- Beam that a lift raises by 9 mm, with a plate slide on top. 150 a year; dew.
- Datum: centre of the lift carriage's face, stage low.
- Carriage: on the left side, 20 mm wide; M3 threads 3 mm deep, 15 mm apart, 10 mm in height.
- Slide rail and tray: seat 25 mm up, centred 6 mm to the right; M3 screws every 20 mm, from 28 mm ahead to 132 behind.
- Loose nut: pushes up 24 mm behind, 13 mm up. Its 5 mm screw rises 9 mm further.
- Fixed 4 mm stop pin: 7.5 mm behind, 18 down.
- Motor bracket: 12 mm to the right; M3, 118 and 128 mm behind, 8.5 up.
- Sensors, left: M3, 122 mm behind, 22 up; another looks for the stage 8 mm behind, 31 down.
- Wheel motors: 34 mm down.
- Load: 0.65 kg, 118.5 mm ahead. The lift manages 12.5 N; everything else, load included, weighs 9.5 N.

Weight decides the material. In 6061 the stage weighs about 1 N, and the lift raises 10.5 N in all. In steel it would weigh about 2.9 N and use up the lift's 12.5 N.

It is milled from 12 mm plate, which sets the motor bracket at its distance and leaves 3 mm on each side of the 6 mm hole for the lift screw. The beam is 169 mm long and 12 mm high, enough for rail threads in holes 10 mm deep. With 0.65 kg at full reach, 760 N mm on 216 mm³ beside such a hole give about 3.5 MPa.

A leg 24 mm wide goes down to the carriage, whose screw heads are sunk 4.5 mm. Its slot, 13 mm long, is the 9 mm travel plus the 4 mm pin, so its ends stop the lift both ways. The foot ends 33 mm down: the sensor sees it when low and loses it when raised, and the wheel motors stay clear.

At the rear the beam deepens to 20.5 mm to reach the bracket's screws.

CAD program (CadQuery, mm):

```python
"""Stage, lying on its right side: x runs to the rear, y up and z to the left. The brief's datum is at (-52, 58, 12)."""

import cadquery as cq

M3 = 3
M3_CLEAR = 3.4
M3_BORE = 6
HOLE_DEPTH = 10
SIDES = [(i, j) for i in (-1, 1) for j in (-1, 1)]
LIFT = 9
RAIL_PITCH = 20
CAR_PITCH = (10, 15)
CAR_HOLES = [(i * CAR_PITCH[0] / 2, j * CAR_PITCH[1] / 2) for i, j in SIDES]
RAIL_XS = [k * RAIL_PITCH for k in range(-4, 5)]
STAGE_L, STAGE_T, STAGE_TOP, STAGE_UNDER, STAGE_LEG_W, STAGE_FOOT, INNER_R = 169, 12, 83, 71, 24, 25, 4.5
LIFT_X, LIFT_Z, STAGE_SINK = -52, 58, 4.5
LIFT_CAR_HOLES = [(LIFT_X + y, LIFT_Z + x) for x, y in CAR_HOLES]
STOP_X = -44.5
STOP_Z = 40
STOP_D = 4
STOP_SLOT_W = 4.6
SCREW_X = -28
SCREW_WAY = 6
BRACKET_FRONT = 60
BRACKET_H = 8
BRACKET_Z = 66.5
BRACKET_HOLES = [(x, BRACKET_Z) for x in (66, 76)]
SLIDE_SENSOR_AT = (70, 80)


def pane(corners, thickness):
    """A sheet through corners (x, y) or (x, y, radius)."""
    sheet = cq.Workplane("XY").polyline([c[:2] for c in corners]).close().extrude(thickness)
    for x, y, r in (c for c in corners if len(c) == 3):
        corner = cq.selectors.NearestToPointSelector((x, y, thickness / 2))
        sheet = sheet.edges("|Z").edges(corner).fillet(r)
    return sheet


LEG_FRONT, LEG_BACK, HEEL_Z = LIFT_X - STAGE_LEG_W / 2, LIFT_X + STAGE_LEG_W / 2, BRACKET_Z - BRACKET_H / 2
STAGE = [(LEG_FRONT, STAGE_FOOT, 2), (LEG_BACK, STAGE_FOOT, 2), (LEG_BACK, STAGE_UNDER, INNER_R), (BRACKET_FRONT, STAGE_UNDER, INNER_R), (BRACKET_FRONT, HEEL_Z, 2),
         (STAGE_L / 2, HEEL_Z, 2), (STAGE_L / 2, STAGE_TOP), (-STAGE_L / 2, STAGE_TOP), (-STAGE_L / 2, STAGE_UNDER, 2), (LEG_FRONT, STAGE_UNDER, INNER_R)]
STAGE_TAPPED = [SLIDE_SENSOR_AT, *BRACKET_HOLES]

front = cq.Workplane("XY")
top = cq.Workplane("XZ", origin=(0, STAGE_TOP, STAGE_T / 2))

result = (
    pane(STAGE, STAGE_T)
    # the slot's ends stop the lift
    .cut(front.center(STOP_X, STOP_Z - LIFT / 2).slot2D(LIFT + STOP_D, STOP_SLOT_W, 90).extrude(STAGE_T))
    .cut(front.pushPoints(LIFT_CAR_HOLES).circle(M3_CLEAR / 2).extrude(STAGE_T))
    .cut(front.pushPoints(LIFT_CAR_HOLES).circle(M3_BORE / 2).extrude(STAGE_SINK))
    .cut(front.pushPoints(STAGE_TAPPED).circle(M3 / 2).extrude(STAGE_T))
    .cut(top.pushPoints([(x, 0) for x in RAIL_XS]).circle(M3 / 2).extrude(HOLE_DEPTH))
    .cut(top.center(SCREW_X, 0).circle(SCREW_WAY / 2).extrude(STAGE_TOP - STAGE_UNDER))
)
```
